A white light strip wraps each front corner of a vehicle's cover. This part holds the LED tape behind it. Coordinates from the vehicle's middle, for the right side.

- The cover is 3 mm thick, with its outer faces at x −350 and y 250 and an R60 corner. A flush opal strip, 14 mm high, runs from y 29 on the front round to x −128 on the side.
- Tape: self-adhesive, 10 wide, 2 thick, 120 LEDs a metre. Its face should lie 10 mm behind the opal's inner side.
- Flat strips, 2 mm thick, close the space above and below the opal and are joined to your part.
- The tape's 3 mm lead leaves inward at y 150.
- At x −250 a cross wall leaves room only as far in as y 232, 21 mm high.
- Two per vehicle, left and right; 200 a year.

The light should look even, so the space behind the opal is made a white box, and this is its rear wall. LEDs at 120 a metre stand 8.3 mm apart; the 10 mm gap is longer than that, so their spots overlap.

White 1.5 mm ABS reflects well and can be cemented to the other strips. It is cut flat by laser and bent hot over a form to a 45 mm outside radius, which keeps the tape at a constant distance round the corner. The tape's side lies at y 235 and the inner side at y 233.5, 1.5 mm clear of the cross wall.

The height is 18 mm: the 14 mm window plus a 2 mm strip above and below. A 4 mm hole for the lead lies at mid-height. The piece is therefore the same either way up, and turned over it fits the left corner too.

CAD program (OpenSCAD, mm):

```openscad
// Upper channel back.

$fn = 192;

LENGTH = 700;
WIDTH = 500;
CORNER_R = 60;
NOSE = LENGTH / 2;
FLANK = WIDTH / 2;
COVER_T = 3;
STRIP_H = 14;
STRIP_START = 29;
UPPER_STRIP = [198, -128];
TAPE_T = 2;
MIXING_GAP = 10;
CHANNEL_WALL = 2;
CHANNEL_BACK = 1.5;
LEAD_HOLE = 4;
CHANNEL_H = STRIP_H + 2 * CHANNEL_WALL;
TAPE_INSET = COVER_T + MIXING_GAP + TAPE_T;
UPPER_LEAD_Y = 150;
eps = 0.01;

function arc(centre, r, from, to) =
    let (steps = ceil($fn / 4))
    [for (i = [0:steps])
        let (a = from + (to - from) * i / steps)
        centre + r * [cos(a), sin(a)]];

// Section of a band inside the right front corner, from y = start on the front to x = end on the side.
module round_the_nose(inset, thickness, start, end) {
    x = -NOSE + inset;
    y = FLANK - inset;
    radius = CORNER_R - inset;
    centre = [x + radius, y - radius];
    polygon(concat(
        [[end, y]],
        arc(centre, radius, 90, 180),
        [[x, start], [x + thickness, start]],
        arc(centre, radius - thickness, 180, 90),
        [[end, y - thickness]]
    ));
}

end = UPPER_STRIP[1];

difference() {
    translate([0, 0, -CHANNEL_H / 2])
        linear_extrude(CHANNEL_H)
            round_the_nose(TAPE_INSET, CHANNEL_BACK, STRIP_START, end);

    // lead hole
    translate([TAPE_INSET - NOSE - eps, UPPER_LEAD_Y, 0])
        rotate([0, 90, 0])
            cylinder(d = LEAD_HOLE, h = CHANNEL_BACK + 2 * eps);
}
```
